To press fruit to the bottom of a deep basket, the hands must stay above the rim while the driving nut goes down inside. This part joins the two. Measure up from the nut's shoulder, which is 40 mm across and carries a centring neck 35.6 mm in diameter and 8 mm high. A fixed 24 mm screw rises through the middle; at the lowest position its tip stands 411.5 mm above the shoulder and the basket's rim 350 mm. A 20 mm round crossbar goes through near the top, must slide out for packing, and needs at least 60 mm under it for knuckles. Two hands apply 50 N m. The press is used wet; 1,500 are built a year.

Stock 40 x 2 mm tube in S355 fits the nut directly: its 36 mm bore slips over the neck, and its outside is flush with the shoulder for a weld all round. The 24 mm screw has 6 mm of room on every side.

The screw's tip sets the height of the bar. I put the bar's centre at 427 mm, so its underside passes 5 mm above the tip and 67 mm above the rim. Another 35 mm of tube above the centre closes the holes, which makes 462 mm.

Both walls are drilled 21 mm, so the 20 mm bar slides through by hand. Torque is light work for the tube: 50 N m gives about 12 MPa of shear in the plain wall. The bar's pressure on the hole edges is the harder duty, and they will bed in slightly. The ends have 0.5 mm chamfers for the hands, and the tube is powder coated after welding.

The part in FreeCAD (millimetres):

```python
"""Sleeve."""

import FreeCAD as App
import Part
from FreeCAD import Vector

SLEEVE_D, SLEEVE_WALL, SLEEVE_L = 40, 2, 462
BAR_DOWN, BAR_HOLE = 35, 21  # the bar lies loose in the sleeve
EDGE = 0.5  # the ends of sleeve and bar are chamfered for the hands

bar_hole = Part.makeCylinder(
    BAR_HOLE / 2,
    2 * SLEEVE_D,
    Vector(-SLEEVE_D, 0, SLEEVE_L - BAR_DOWN),
    Vector(1, 0, 0),
)

sleeve = Part.makeCylinder(SLEEVE_D / 2, SLEEVE_L)
rims = [e for e in sleeve.Edges if isinstance(e.Curve, Part.Circle)]
sleeve = sleeve.makeChamfer(EDGE, rims)
bore = Part.makeCylinder(SLEEVE_D / 2 - SLEEVE_WALL, SLEEVE_L + 2, Vector(0, 0, -1))
sleeve = sleeve.cut(bore).cut(bar_hole)

result = sleeve
Part.show(result)
```
